Two big eyes spin behind a toy robot's clear visor when a child pushes its antenna. This is the white of one eye.

Distances are from the face plate's front, on the eye's axis. The visor's inside is 25 mm ahead. The second eye's axis is 74 mm away. A drive pinion comes through the plate, with its nose 0.5 mm ahead. Its bore is 7.1 mm across at the bottom, 7 mm behind the datum, with a flat 2.75 mm from the axis, and it opens at 0.6 degrees a side. A 2.9 mm screw comes forward through the bottom. On one eye a 2 mm disc is also keyed there, from 0.5 to 2.5 mm ahead.

A separate black pupil, 22.8 mm across, sits 15.2 mm off the axis. Its back is 10.5 mm ahead, and a 2.2 mm screw enters it from behind, 11.2 mm off the axis. Torque is at most 0.04 N m. Quantity: 600,000 a year.

What matters is a large, smooth white face that turns with the pinion. I mould it in ABS as a shallow dome, 58 mm across with a 2 mm wall. Two eyes 74 mm apart then leave 16 mm between them, and the front, 19 mm ahead of the plate, stays 6 mm behind the visor.

The shaft is part of the moulding: 7 mm at its tip, with a flat at 2.7 mm that takes the torque. It widens forward at 0.6 degrees, like the bore, so it draws from the mould and fits with 0.05 mm all round. The tip bottoms in the pinion, and the screw pulls it there through a 2.3 mm pilot. Three short ribs form a shoulder, 2.6 mm ahead of the plate, that keeps the disc in its place.

A round socket, 23 mm across, takes the pupil. The pupil's screw is off the socket's centre, so it can't turn.

The model, in CadQuery:

```python
"""Eye. It turns about z and faces -z; the face plate's front is at z = -43."""

import math
import cadquery as cq

THIN = 2
RIB = 1.4
FINE = 0.6  # degrees, on ribs and bores
PILOT = 2.3
SMALL_CLEAR = 2.5
PLATE_Y = (-43, -41)
EYE_D = 58
EYE_Y = -62
PUPIL_D = 23
PUPIL_OFF = 15.2
EYE_SHAFT = 7
EYE_FLAT = 2.7
PUPIL_SEAT = EYE_Y + 8.5
TRAIN_Y = (-36, -29.5)


def tan(degrees):
    return math.tan(math.radians(degrees))


def pin(spot, d, start, end, draft=FINE):
    """A round boss or hole along z, d across at start and narrowing toward end by the draft (widening, if that is negative)."""
    length = abs(end - start)
    far = d / 2 - length * tan(draft)
    return cq.Solid.makeCone(d / 2, far, length, cq.Vector(*spot, start), cq.Vector(0, 0, end - start))


PUPIL = (-PUPIL_OFF, 0)
PUPIL_SCREW, PUPIL_BACK = (4 - PUPIL_OFF, 0), PUPIL_SEAT + 1.5


def keyed(grow):
    """The section of an eye's shaft with its flat, grown by the draft."""
    r = EYE_SHAFT / 2
    return (
        cq.Sketch()
        .push([((EYE_FLAT - r) / 2, 0)])
        .rect(EYE_FLAT + r + 2 * grow, 2 * r + 2 * grow)
        .reset()
        .vertices("<X")
        .fillet(r - 0.1 + grow)
        .reset()
        .vertices(">X")
        .fillet(1 + grow)
        .reset()
    )


def eye_dome(down=0):
    r = EYE_D / 2
    front = (r / 2, EYE_Y + down)
    rim = (r - 0.2 - down, EYE_Y + 3 + down)
    profile = (
        cq.Sketch()
        .polygon([(0, EYE_Y + down), front, rim, (r - down, EYE_Y + 13), (0, EYE_Y + 13), (0, EYE_Y + down)])
        .vertices(cq.selectors.NearestToPointSelector((*front, 0)))
        .fillet(80)
        .reset()
        .vertices(cq.selectors.NearestToPointSelector((*rim, 0)))
        .fillet(4.5 - down)
        .reset()
    )
    return cq.Workplane("XZ").placeSketch(profile).revolve(360, (0, 0, 0), (0, 1, 0))


shoulder_ = PLATE_Y[0] - 2.6
root = EYE_Y + 1

room = eye_dome(THIN).cut(pin(PUPIL, PUPIL_D + 3.2, PUPIL_BACK, EYE_Y, -FINE))  # socket of the pupil

length = TRAIN_Y[0] - root
shaft = (
    cq.Workplane("XY", origin=(0, 0, root))
    .placeSketch(keyed(length * tan(FINE)), keyed(0).moved(cq.Location(cq.Vector(0, 0, length))))
    .loft(ruled=True)
)
eye = eye_dome().cut(room).union(shaft)

# the shaft's shoulder
height = shoulder_ - root
grow = height * tan(FINE)
rib = (
    cq.Workplane("XY", origin=(0, 0, root))
    .center((2.5 + 8) / 2, 0)
    .rect(8 - 2.5 + 2 * grow, RIB + 2 * grow)
    .extrude(height, taper=FINE)
)
for k in range(3):
    eye = eye.union(rib.rotate((0, 0, 0), (0, 0, 1), 90 * k - 90))

screw = (
    cq.Workplane("XY", origin=(0, 0, PUPIL_SEAT))
    .pushPoints([PUPIL_SCREW])
    .circle(SMALL_CLEAR / 2)
    .extrude(PUPIL_BACK - PUPIL_SEAT)
)
eye = (
    eye.cut(pin(PUPIL, PUPIL_D, PUPIL_SEAT, EYE_Y, -FINE))
    .cut(screw)
    .cut(pin((0, 0), PILOT, TRAIN_Y[0], EYE_Y + THIN))
)

result = eye
```
